This cover closes over the boards of a small racing quadcopter, glows from LEDs inside it and holds the camera; 10,000 are made a year. Measured from the centre of the floor it stands on (nose to −y), it is held from below by 2 mm tapping screws that reach 6.6 mm up at (±24, 0.5) and (±8.4, 16.3), covers boards up to 31 mm across and 22.4 mm high, an aerial 41 mm high and, in its nose, a radio receiver 10 mm wide, 3 mm thick and 14 mm high that stands against an 8 mm wide, 9 mm high wall at y −21.2 to −22.6, and carries a 19 mm wide camera by its M2 side threads at y −7.5, z 32.7, which must stay put at any tilt from 10 to 45 degrees upward. Blades sweep 25.3 mm radii round (±33.6, ±33.6) between 12 and 17 mm up, three 0.9 mm motor leads enter along each diagonal, and two 2.3 mm power leads and a 10.6 × 8.5 mm USB plug pass at the tail.

Light has to come through the wall and knocks must not crack it, so the canopy is polycarbonate, moulded in a textured cavity that frosts it. Walls are 1.2 mm, but 1.8 mm along the raised spine and only about 1.0 mm low on the nose's flanks.

Two flat cheeks stand 19 mm apart inside. M2 screws through them squeeze the camera's sides, and that friction keeps the tilt. The lens window is long enough for 8 to 53 degrees and flares upward, so it needs no side core; only the two pivot holes do.

The dome's front shoulders are drawn in by up to 1.4 mm at blade height, which leaves about 2.8 mm to the blades. Wings reach out sideways between the rotors to take the two outer screws clear of the boards. The bosses are 4.2 mm across with 1.7 mm pilots 7.6 mm deep, a millimetre more than the screws reach.

Four notches of 5.6 × 2.8 mm pass the motor leads. One of 12 × 14.5 mm in the tail passes the power leads and the USB plug.

The model, in FreeCAD:

```python
"""Canopy."""

import math
import FreeCAD as App
import Part
from FreeCAD import Vector

DRAFT = 2
M2_CLEAR = 2.2
WALL = 1.2
CORNER_R, BOSS_ROOT_R = WALL / 2, WALL / 4  # in the corners between walls (one wall more round their backs), and where a boss meets the wall
HOOD = [(0, 21.2, -21.8, 21.2, 10.6, 0), (8, 20.3, -21.5, 20.3, 8, 1), (16, 19.1, -21.1, 19, 5.4, 1.4), (23, 17.6, -20.6, 17.3, 3.2, 1),
        (29, 15.9, -19.9, 15.3, 1.2, 0.4), (34, 14.2, -18.7, 13.2, 0.3, -0.4), (38.5, 12.2, -16.8, 10.5, 0, -0.6), (42, 9.8, -14.3, 7.6, 0, -0.3),
        (44.3, 7.1, -11.5, 4.4, 0, 0), (45.5, 4.2, -8.4, 1.1, 0, 0), (46, 1.5, -5.3, -2, 0, 0)]
NOSE_SHARE = 0.47  # of the hood's width
WING = [(0, 29.8), (6, 27.9), (12, 24.1), (19, 18.4), (24, 13.6)]  # height, tip
WING_Y, WING_TIP_R, WING_SWEEP, WING_ROOT = 0.5, 4.5, 32, 8
SPINE_W, SPINE_H, SPINE_FRONT = 12, 0.6, -14
RIB = [(0, 9.5, -18.9, 1.7), (13, 8, -17.6, 1.9), (24, 7.4, -17, 1.8), (29.5, 6.8, -16.5, 0.6)]  # height, x, y, radius
CHEEK_R, CHEEK_Z, CHEEK_FLARE, CHEEK_DRAFT = 11.5, 34, 22, 1
WINDOW_Y, WINDOW_Z, WINDOW_SLOPE = -15.1, 37.8, 54.5
WINDOW = [(-3, -8.6, 4.8, 11.6), (6, -11.9, 18.9, 15.6)]  # out of the slope, lower end, upper end, width
LEAD_NOTCH, LEAD_NOTCH_ANGLE = (5.6, 2.8), 47
TAIL_NOTCH = (12, 14.5)  # passes the power lead and the 10.6 x 8.5 grip of a micro USB B plug
WING_SCREW_X, TAIL_SCREW_X, TAIL_SCREW_Y = 24, 8.4, 16.3
TAIL_SCREWS = [(-TAIL_SCREW_X, TAIL_SCREW_Y), (TAIL_SCREW_X, TAIL_SCREW_Y)]
CANOPY_SCREWS = [(-WING_SCREW_X, WING_Y), (WING_SCREW_X, WING_Y), *TAIL_SCREWS]
BOSS_D, BOSS_PILOT_D, BOSS_PILOT_DEPTH = 4.2, 1.7, 7.6
CAMERA_W = 19
PIVOT_Y = -7.5
PIVOT_Z = 32.7


def tan(degrees):
    return math.tan(math.radians(degrees))


def mirrored(shape):
    """The same on the -X side."""
    return shape.mirror(Vector(0, 0, 0), Vector(1, 0, 0))


def seams(shape, *parts):
    """The edges above the rim where the parts meet, which none of them had before."""
    old = Part.Compound([e for part in parts for e in part.Edges])
    found = []
    for e in shape.Edges:
        middle = e.valueAt((e.FirstParameter + e.LastParameter) / 2)
        if middle.z > WALL and Part.Vertex(middle).distToShape(old)[0] > 1e-3:
            found.append(e)
    return found


def wing_section(tip, z, inset=0):
    """A wing toward +X: a round tip and two swept edges."""
    radius = WING_TIP_R - inset
    centre = tip - WING_TIP_R
    apex = centre + radius / math.sin(math.radians(WING_SWEEP))
    half = (apex - WING_ROOT) * tan(WING_SWEEP)
    x = centre + radius * math.sin(math.radians(WING_SWEEP))
    y = radius * math.cos(math.radians(WING_SWEEP))
    a, b = Vector(WING_ROOT, -half, z), Vector(x, -y, z)
    c, d = Vector(x, y, z), Vector(WING_ROOT, half, z)
    return Part.Wire([
        Part.LineSegment(a, b).toShape(),
        Part.Arc(b, Vector(centre + radius, 0, z), c).toShape(),
        Part.LineSegment(c, d).toShape(),
        Part.LineSegment(d, a).toShape(),
    ])


def hood_point(a, b, shoulder, turn):
    """On an ellipse, counted from its front; both front quarters are drawn in, or let out, at their middles."""
    pull = shoulder * math.sin(2 * turn) ** 2 * (math.cos(turn) > 0)
    return Vector((a - pull) * math.sin(turn), -(b - pull) * math.cos(turn), 0)


def hood(inset):
    """The dome with its pointed nose, inset from the outer skin."""
    sections = []
    for k, (z, half, front, rear, nose, shoulder) in enumerate(HOOD):
        below, above = HOOD[max(k - 1, 0)], HOOD[min(k + 1, len(HOOD) - 1)]
        slope = math.atan2(below[1] - above[1], above[0] - below[0]) if k else 0
        side, drop = inset * math.cos(slope), inset * math.sin(slope)
        a, b, middle = half - side, (rear - front) / 2 - side, (front + rear) / 2
        point, start = nose * (1 - 0.03 * inset), math.asin(NOSE_SHARE)
        turns = [start + (2 * math.pi - 2 * start) * i / 16 for i in range(17)]
        across = [-1, -0.7, -0.4, -0.18, 0, 0.18, 0.4, 0.7, 1]
        beak = [(math.hypot(1, 0.2) - math.hypot(t, 0.2)) / (math.hypot(1, 0.2) - 0.2) for t in across]
        back, tip = Part.BSplineCurve(), Part.BSplineCurve()
        back.interpolate(
            Points=[hood_point(a, b, shoulder, t) + Vector(0, middle, z - drop) for t in turns],
            Parameters=turns)
        tip.interpolate(
            Points=[hood_point(a, b, shoulder, math.asin(NOSE_SHARE * t)) + Vector(0, middle - point * g, z - drop) for t, g in zip(across, beak)],
            Parameters=[float(t) for t in across])
        sections.append(Part.Wire([back.toShape(), tip.toShape()]))
    return Part.makeLoft(sections, True, False, False, 8)


def wing(inset):
    return Part.makeLoft([wing_section(tip - inset * z / 80, z, inset) for z, tip in WING], True, False, False, 8)


def winged_hood(inset):
    """The dome and both wings, blended where they meet."""
    dome = hood(inset)
    right = wing(inset).translated(Vector(0, WING_Y, 0))
    left = right.rotated(Vector(0, WING_Y, 0), Vector(0, 0, 1), 180)
    shell = dome.fuse([right, left]).removeSplitter()
    return shell.makeFillet(CORNER_R + inset, seams(shell, dome, right, left))


def cheek(inset):
    """What is scooped out of the +X side, round the camera's pivot."""
    flat = CAMERA_W / 2 + WALL - inset
    sections = []
    for out in (0, 12):
        radius = CHEEK_R + inset * 0.7 + out * tan(CHEEK_FLARE)
        plane = App.Placement(Vector(flat + out, PIVOT_Y, PIVOT_Z), App.Rotation(Vector(0, 1, 0), -CHEEK_DRAFT))
        lean = math.radians(5)
        y, z = radius * math.cos(lean), CHEEK_Z - PIVOT_Z - radius * math.sin(lean)
        top_y, top_z = y + 20 * math.sin(lean), z + 20 * math.cos(lean)
        a, bottom, b, c, d = [plane.multVec(Vector(0, u, v)) for u, v in (
            (-y, z), (0, CHEEK_Z - PIVOT_Z - radius), (y, z), (top_y, top_z), (-top_y, top_z))]
        sections.append(Part.Wire([
            Part.Arc(a, bottom, b).toShape(),
            Part.LineSegment(b, c).toShape(),
            Part.LineSegment(c, d).toShape(),
            Part.LineSegment(d, a).toShape(),
        ]))
    scoop = Part.makeLoft(sections, True, True)
    floor = min(scoop.Faces, key=lambda f: f.CenterOfMass.x)
    edges = sorted(floor.Edges, key=lambda e: e.CenterOfMass.z)[:-1]
    return scoop.makeFillet(CORNER_R + inset, edges)


def lens_window():
    """It flares upward, so that it draws without a side core."""
    slope = App.Placement(Vector(0, WINDOW_Y, WINDOW_Z), App.Rotation(Vector(1, 0, 0), WINDOW_SLOPE))
    sections = []
    for out, lower, upper, width in WINDOW:
        middle = (lower + upper) / 2
        ellipse = Part.Ellipse(
            slope.multVec(Vector(0, upper, out)),
            slope.multVec(Vector(-width / 2, middle, out)),
            slope.multVec(Vector(0, middle, out)))
        sections.append(Part.Wire([ellipse.toShape()]))
    return Part.makeLoft(sections, True, True)


def canopy_notches():
    """Ways for the motor leads, and in the tail for the power lead and the USB plug."""
    ways = [(LEAD_NOTCH, turn) for turn in (LEAD_NOTCH_ANGLE, -LEAD_NOTCH_ANGLE, 180 - LEAD_NOTCH_ANGLE, 180 + LEAD_NOTCH_ANGLE)]
    notches = []
    for (width, height), turn in [*ways, (TAIL_NOTCH, 90)]:
        top = width / 2 - height * tan(DRAFT)
        arch = Part.makePolygon([
            Vector(15, -width / 2, 0), Vector(15, width / 2, 0),
            Vector(15, top, height), Vector(15, -top, height), Vector(15, -width / 2, 0)])
        notch = Part.Face(arch).extrude(Vector(10, 0, 0))
        corners = [e for e in notch.Edges if e.CenterOfMass.z > height - 0.1 and abs(e.CenterOfMass.x - 20) < 0.1]
        notch = notch.makeFillet(1.2, corners)
        notches.append(notch.rotated(Vector(0, 0, 0), Vector(0, 0, 1), turn))
    return notches


def canopy_skin():
    """The canopy's outside as one solid."""
    height = HOOD[-1][0] + 2
    foot = SPINE_W / 2 + HOOD[-1][0] * tan(DRAFT)
    top = foot - height * tan(DRAFT)
    profile = Part.makePolygon([
        Vector(-foot, SPINE_FRONT, 0), Vector(foot, SPINE_FRONT, 0),
        Vector(top, SPINE_FRONT, height), Vector(-top, SPINE_FRONT, height), Vector(-foot, SPINE_FRONT, 0)])
    spine = Part.Face(profile).extrude(Vector(0, 2 * HOOD[0][1], 0)).common(hood(-SPINE_H))

    rib = Part.makeLoft([Part.Wire([Part.makeCircle(radius, Vector(x, y, z))]) for z, x, y, radius in RIB], True, True)

    skin = winged_hood(0).fuse(spine).fuse([rib, mirrored(rib)]).removeSplitter()
    scoop = cheek(0)
    return skin.cut([scoop, mirrored(scoop)]).cut(lens_window())


def screw_boss(x, y):
    """A boss that widens upward, drawn out through the wall behind it."""
    ahead = Vector(x, y, 0).normalize()
    side = Vector(-ahead.y, ahead.x, 0)
    sections = []
    for z, radius in ((0, BOSS_D / 2), (PIVOT_Z, BOSS_D / 2 + PIVOT_Z * tan(0.5))):
        near, far = Vector(x, y, z), Vector(x * 1.4, y * 1.4, z)
        out, across = ahead * radius, side * radius
        sections.append(Part.Wire([
            Part.Arc(near + across, near - out, near - across).toShape(),
            Part.LineSegment(near - across, far - across).toShape(),
            Part.Arc(far - across, far + out, far + across).toShape(),
            Part.LineSegment(far + across, near + across).toShape(),
        ]))
    return Part.makeLoft(sections, True, True)


def canopy_room():
    """The hollow inside the canopy, with the pilot holes of its four screw bosses."""
    hollow = winged_hood(WALL)
    scoops = [cheek(WALL), mirrored(cheek(WALL))]
    room = hollow.cut(scoops)
    room = room.makeFillet(CORNER_R, seams(room, hollow, *scoops))

    bosses = [screw_boss(x, y) for x, y in CANOPY_SCREWS]  # each boss is tied to the wall behind it
    bossed = room.cut(bosses)
    bossed = bossed.makeFillet(BOSS_ROOT_R, seams(bossed, room, *bosses))

    widening = BOSS_PILOT_DEPTH / 2 * tan(0.6)
    pilots = [Part.makeCone(BOSS_PILOT_D / 2 + widening, BOSS_PILOT_D / 2 - widening, BOSS_PILOT_DEPTH, Vector(x, y, 0))
              for x, y in CANOPY_SCREWS]
    return bossed.fuse(pilots)


def make_canopy():
    pivot = Part.makeCylinder(M2_CLEAR / 2, 2 * CAMERA_W, Vector(-CAMERA_W, PIVOT_Y, PIVOT_Z), Vector(1, 0, 0))
    return canopy_skin().cut(canopy_room()).cut(canopy_notches()).cut(pivot)


result = make_canopy()
Part.show(result)
```
